A pallet is dropped by hand into a fixture, often 1 to 2 mm off. Four of these blocks catch its corners, carry it and guide it to two locating pins. Measure inward from the fixture's two outer edges at each corner.

- Two posts, 8 in diameter, carry the block at (32, 7) and (7, 32). M4 screws come up through them and reach 9 above their tops.
- The pallet is 6 thick with corner radius 8. Its edges lie at 5 when it sits on its pins, and its underside is 10 above the posts.
- A lid on the pallet passes at 16.1 above the posts.
- A rubber foot under the pallet begins 45 from the end edge.
- The two front corners each hold a hardened pin at (15, 15), with a 4 m6 shank 8 long. Its head stands 8.5 above the seated pallet's underside, tapers to 2 across at its tip, and enters a hole or slot 6 wide in the pallet.

Each block carries a quarter of at most 98 N. No static charge, and drops of solder must not melt it. Quantity: 1,200 a year, one design for all corners.

Catching, carrying and holding a pin are three jobs for one small block. It is milled from antistatic phenolic laminate, 39 × 39 × 16, which doesn't melt under solder.

The pallet sits on a floor 10 high. Two walls, 4 thick, rise 6 beside it and end level with its top, just under the lid. They stand 1 away from the pallet, so the pins locate it and the walls only guide. Their upper 3.5 slopes outward at 30° and opens another 2, so they lead in an edge that is up to 3 off, or 2 at the front, where the pins stand higher than the walls. The walls are milled upright first, then sloped with a 60° cutter.

The posts' screws have M4 threads in the floor, where 10 of laminate takes their 9. Every block has the 3.95 pin hole, though only the front two are fitted with pins: one part then serves all four corners.

The model, in build123d:

```python
"""Corner block. Its walls slope in to catch the pallet; the two front blocks carry the locating pins."""

import math
from build123d import *

UP = (0, 0, 1)
CUT = Mode.SUBTRACT


def on_z(z, points):
    return [(x, y, z) for x, y in points]


CORNER, CORNER_H, CORNER_WALL, CORNER_POSTS = 39, 16, 4, [(-32, -7), (-7, -32)]
NEST_R = 6
NEST_LEAD_IN = 2
NEST_SLOPE = 30
PALLET_T = 6
NEST_PIN_HOLE = 3.95
NEST_PIN_INSET = 15


def outline(points):
    """A face through (x, y) or (x, y, corner radius)."""
    corners = []
    for before, here, after in zip(points[-1:] + points[:-1], points, points[1:] + points[:1]):
        p, r = Vector(*here[:2]), here[2] if len(here) > 2 else 0
        u, v = (Vector(*before[:2]) - p).normalized(), (Vector(*after[:2]) - p).normalized()
        half = math.radians(u.get_angle(v)) / 2
        corners.append([p + u * (r / math.tan(half)), p + (u + v).normalized() * (r / math.sin(half) - r), p + v * (r / math.tan(half))] if r else [p])
    edges = []
    for here, after in zip(corners, corners[1:] + corners[:1]):
        if len(here) == 3:
            edges.append(Edge.make_three_point_arc(*here))
        if (after[0] - here[-1]).length > 1e-6:
            edges.append(Edge.make_line(here[-1], after[0]))
    return Face(Wire(edges))


def rectangle(us, vs, r=0):
    return [(us[0], vs[0], r), (us[1], vs[0], r), (us[1], vs[1], r), (us[0], vs[1], r)]


def prism(axis, span, *outlines, mode=Mode.ADD):
    """Extrudes outlines along an axis: (y, z) along X, (x, z) along Y, (x, y) along Z."""
    low, high = sorted(span)
    plane = {"X": Plane.YZ.offset(low), "Y": Plane.XZ.offset(-high), "Z": Plane.XY.offset(low)}[axis]
    extrude([plane * outline(o) for o in outlines], amount=high - low, dir=plane.z_dir, mode=mode)


def facing(point, way):
    return Plane(point, z_dir=way).location


def rod(points, way, d, length, mode=Mode.ADD):
    with Locations(*[facing(p, way) for p in points]):
        Cylinder(d / 2, length, align=(Align.CENTER, Align.CENTER, Align.MIN), mode=mode)


def drill(points, way, d, depth):
    rod(points, way, d, depth, CUT)


lead_in = NEST_LEAD_IN

nest, drop = rectangle(*[(-2 * CORNER, -CORNER_WALL)] * 2, NEST_R), lead_in / math.tan(math.radians(NEST_SLOPE))
with BuildPart() as part:
    prism("Z", (0, CORNER_H), [(0, 0, 8), (-CORNER, 0, 2), (-CORNER, -CORNER, 14), (0, -CORNER, 2)])
    prism("Z", (CORNER_H - PALLET_T, CORNER_H), nest, mode=CUT)
    if lead_in:
        extrude(Pos(0, 0, CORNER_H - drop) * outline(nest), amount=drop, taper=-NEST_SLOPE, mode=CUT)
    drill(on_z(0, CORNER_POSTS), UP, 4, CORNER_H)
    drill([(-NEST_PIN_INSET, -NEST_PIN_INSET, 0)], UP, NEST_PIN_HOLE, CORNER_H)

result = part.part
```
